A battery pack lies under a steel strap in a small rover, and this piece takes up the space between them.
- The gap is 4 mm high. Packs vary a little in height and must not rattle.
- The strap's flat underside is 68 mm long and 20 mm wide; the pack's top is flat over 67 x 37 mm.
- The pack weighs 0.15 kg and sees bumps of 3 g, or 4.4 N upward.
- The pack's sleeve is soft and must not be dented or chafed.
- The piece should stay on the strap when the pack is changed.
- 600 a year, indoor use.

A soft sleeve and a gap that varies call for foam, cut from self-adhesive sheet so that it stays on the strap.

The pad is 6 mm thick in a 4 mm gap. The 2 mm of squeeze, a third of its thickness, keeps it pressing on a pack that is slightly low. At 60 x 20 mm it covers the strap's full width and stops 4 mm short of the bend at each end, so it lies flat.

Over about 1,200 mm², holding 4.4 N takes 4.4 / 1,200 = 3.7 kPa. The foam must give at least that at a third of its thickness, which is the figure to choose its grade by. Corners rounded to 2 mm are less likely to peel.

The part in build123d (millimetres):

```python
"""Battery pad."""

from build123d import *

PAD = (60, 20, 6)

with BuildPart() as pad:
    with BuildSketch():
        RectangleRounded(PAD[0], PAD[1], 2)
    extrude(amount=PAD[2])

result = pad.part
```
